The rear axle of a small delivery vehicle is held sideways by a rod. The rod's chassis end is bolted to a long channel that hangs from one rail and would bend under the side load. This part steadies the channel's foot from the other rail.

Datum: the centre plane, with heights measured down from the rails' undersides.
- Channel: back at 170 mm to the left, legs 44 mm deep toward the middle, 299 mm long. The outer face of its front leg is free.
- Rod bolt: 140 mm left, 281 mm down. Keep 25 mm round it clear for a socket.
- Other rail: underside from 132 to 170 mm right.
- Rod force: 1.7 kN either way.
- Road spray.
- 200 a year.

A diagonal turns the channel's bending into push and pull. The rod acts 281 mm below the rail and the brace about 242 mm below it, so the horizontal share is 2.0 kN and the force along the brace 2.5 kN.

I laser-cut a flat strip from S235, 4.76 mm thick and about 30 mm wide. It lies on the channel's front leg and rises at 37 degrees to the opposite rail, with both ends cut to suit: upright along the channel's back, level under the rail. Both are welded.

Pull gives only 17 MPa. Push decides the thickness: over some 340 mm free, the strip buckles at about 4.8 kN with pinned ends. A 3 mm strip would buckle at 1.2 kN. The lower edge passes 34 mm from the bolt's axis.

The part in build123d (millimetres):

```python
"""Hanger brace. From the foot of the rod's hanger, the channel, up to the other rail.

Drawn flat: x points left from the centre plane, y is the height above the road, with the rails' undersides at 426, and z points forward from the channel's front leg.
"""

import math
from build123d import *

TUBE = 38.1
RAIL_X = 151
RAIL_Z = 426
LOW_Z = 125
LOW_TOP = LOW_Z + TUBE
RAIL_IN, RAIL_OUT = RAIL_X - TUBE / 2, RAIL_X + TUBE / 2
CLEVIS_EYE = 30
BOW_D = 19.05
BALL_SEAT = 23
PLATE_THIN = 6.35
CHEEK_T = 4.76
REAR_BALL_Z = LOW_TOP - BALL_SEAT
ARM_Z = REAR_BALL_Z - BOW_D / 2
SADDLE_FOOT = ARM_Z + TUBE + PLATE_THIN
ROD_Z = SADDLE_FOOT - CLEVIS_EYE


def outline(corners, inset=0):
    """A closed outline through corners (u, v, radius), anticlockwise, moved in by inset."""
    points, moved = [Vector(c[0], c[1]) for c in corners], []
    for k, (p, c) in enumerate(zip(points, corners)):
        a, b = (p - points[k - 1]).normalized(), (points[(k + 1) % len(points)] - p).normalized()
        shift = (Vector(-a.Y, a.X) + Vector(-b.Y, b.X)) / (1 + a.dot(b))
        radius = c[2] - math.copysign(1, a.cross(b).Z) * inset if len(c) > 2 and c[2] else 0
        moved.append((p + shift * inset, radius))
    with BuildSketch() as sketch:
        Polygon(*[p for p, _ in moved], align=None)
        for p, radius in moved:
            if radius > 0:
                fillet(sketch.vertices().sort_by_distance(p)[0], radius)
    return sketch.sketch


def discs(points, diameter):
    with BuildSketch() as sketch:
        with Locations(*points):
            Circle(diameter / 2)
    return sketch.sketch


def cut(plane, sketch, depth):
    """Takes the sketch out of the part being built, from the plane forward by depth (backward if negative)."""
    extrude(plane * sketch, depth, dir=plane.z_dir, mode=Mode.SUBTRACT)


def pad(plane, sketch, depth):
    extrude(plane * sketch, depth, dir=plane.z_dir)


def flat(sketch, thickness, *holes):
    """A cut plate on z = 0. Each of holes is (points, diameter) or a sketch."""
    with BuildPart() as plate:
        pad(Plane.XY, sketch, thickness)
        for hole in holes:
            cut(Plane.XY, discs(*hole) if isinstance(hole, tuple) else hole, thickness)
    return plate.part


result = flat(outline([(RAIL_OUT, ROD_Z + 20), (RAIL_OUT, ROD_Z + 58), (10 - RAIL_IN, RAIL_Z), (-RAIL_OUT, RAIL_Z)]), CHEEK_T)
```
